A belt roller turns on two ball bearings beside an aluminium wall, held by a shoulder screw of 10 mm diameter whose M8 thread goes into that wall. The part to design stands between the wall and the first bearing and passes the screw's clamp force from the bearing's inner ring to the wall. The inner ring, 15.1 mm across, must stand 3.5 mm from the wall. The bearing's outer ring turns, and so does the roller, whose face is 2.5 mm from the wall and has a 26 mm opening round the bearing. The yearly need is 1000, four for each robot.

The two ends ask for different diameters. Toward the bearing only the inner ring may be touched, so that end is 15 mm across. Toward the wall a wider foot is better, because aluminium is the softer side.

The foot is 22 mm across. With the 10.2 mm bore it bears on 298 mm², against 95 mm² for a plain 15 mm sleeve, which cuts the pressure on the wall to a third. It is 2.5 mm thick, so it ends level with the roller's face, 1 mm short of the turning outer ring and 2 mm inside the 26 mm opening.

The full length is 3.5 mm, which sets the bearing's distance from the wall. The collar is turned from 303 stainless bar and parted off to length; step and bore come from one clamping.

CAD program (build123d, mm):

```python
"""Idler collar."""

from build123d import *

IDLER_STANDOFF = 3.5
IDLER_BORE = 10
COLLAR_FOOT_D = 22
COLLAR_FOOT_T = 2.5
SPACER_D = 15
LOW = (Align.CENTER, Align.CENTER, Align.MIN)


def rod(d, z0, z1, mode=Mode.ADD):
    with Locations((0, 0, z0)):
        Cylinder(d / 2, z1 - z0, align=LOW, mode=mode)


def sleeve(outside, inside, length):
    with BuildPart() as part:
        rod(outside, 0, length)
        rod(inside, 0, length, Mode.SUBTRACT)
    return part.part


with BuildPart() as collar:
    rod(COLLAR_FOOT_D, 0, COLLAR_FOOT_T)
    add(sleeve(SPACER_D, IDLER_BORE + 0.2, IDLER_STANDOFF))
    rod(IDLER_BORE + 0.2, 0, COLLAR_FOOT_T, Mode.SUBTRACT)

result = collar.part
```
